A belt idler at the end of a printer's beam has to be drawn outward by hand to tighten the belt. I need the piece that holds the idler.

From the idler's centre, with the belt leaving to the left: the idler has flanges 18 mm across and a hub 10 mm long on a 4 mm axle, which runs front to back. A fixed housing surrounds your part. Its front wall is 10 mm away, its rear wall 7.5 mm, its end wall 20 mm to the right, and it is 20 mm high. Slots in the front and rear wall, 7.3 and 8.3 mm high, can guide the axle's 7 mm head and a 7.9 mm pressed-in nut, 2 mm high. An M4 thread must lead out through the centre of the end wall to a hand wheel.

The idler needs 6 mm of travel. At the motor's peak each of the belt's two runs pulls with 44 N. Build quantity is 3,000 a year.

An idler held on one side would tilt under the belt, so the piece is a U with a cheek on each side. It is 2 mm DC01, laser-cut, folded and powder-coated. The inside is only 10 mm wide, to fit the hub, so it is formed over a mandrel rather than in an ordinary brake.

The cheeks' outer faces are 7 mm from the middle. The rear wall is then 0.5 mm away, and the axle's head and nut both reach into their guide slots, which keep the fork from turning. The front cheek has a 4.5 mm hole for the axle, the rear one a 5.4 mm hole for the pressed-in nut.

The back's inner face is 12 mm from the axle, 3 mm clear of the flanges. Its outer face is at 14 mm, which leaves the 6 mm of travel. A 4 mm hole in it takes a pressed-in M4 stud. The fork is 14 mm high. Both runs together pull with 88 N, so beside the stud hole the back sees 88 x 12 / 4 / (10 x 2² / 6) = 40 MPa.

The model, in CadQuery:

```python
"""Tensioner fork."""

import cadquery as cq

CLINCH = {3: (4.2, 6.3, 1.5), 4: (5.4, 7.9, 2)}  # shank, body, height
CLEAR = {2: 2.4, 3: 3.4, 4: 4.5, 5: 5.5}
THIN, LIGHT, MEDIUM, PLATE, HEAVY = 1.2, 1.5, 2, 2.5, 3
BEND_R = {THIN: 1.2, LIGHT: 1.5, MEDIUM: 1.6, PLATE: 2, HEAVY: 2.5}
IDLER_SLEEVE = 10
X_IDLER_X = 176
FORK_BACK = 188
FORK_H = 14


def block(x0, x1, width, radius):
    """A block as high as the fork, its two upright edges at x1 rounded."""
    return (
        cq.Workplane("XY")
        .box(x1 - x0, width, FORK_H, centered=(False, True, True))
        .translate((x0, 0, 0))
        .edges("|Z and >X")
        .fillet(radius)
    )


t, r, y, back, h = MEDIUM, BEND_R[MEDIUM], IDLER_SLEEVE / 2 + MEDIUM, FORK_BACK + MEDIUM - X_IDLER_X, FORK_H / 2

fork = (
    block(-h, back, 2 * y, r + t)
    .cut(block(-h, back - t, 2 * (y - t), r))
    .edges("|Y and <X")
    .fillet(4)
    .cut(cq.Workplane("YZ").circle(4 / 2).extrude(back + 1))
)
for s, hole in ((-1, CLEAR[4]), (1, CLINCH[4][0])):
    fork = fork.cut(cq.Workplane("XZ").circle(hole / 2).extrude(-s * (y + 1)))

result = fork
```
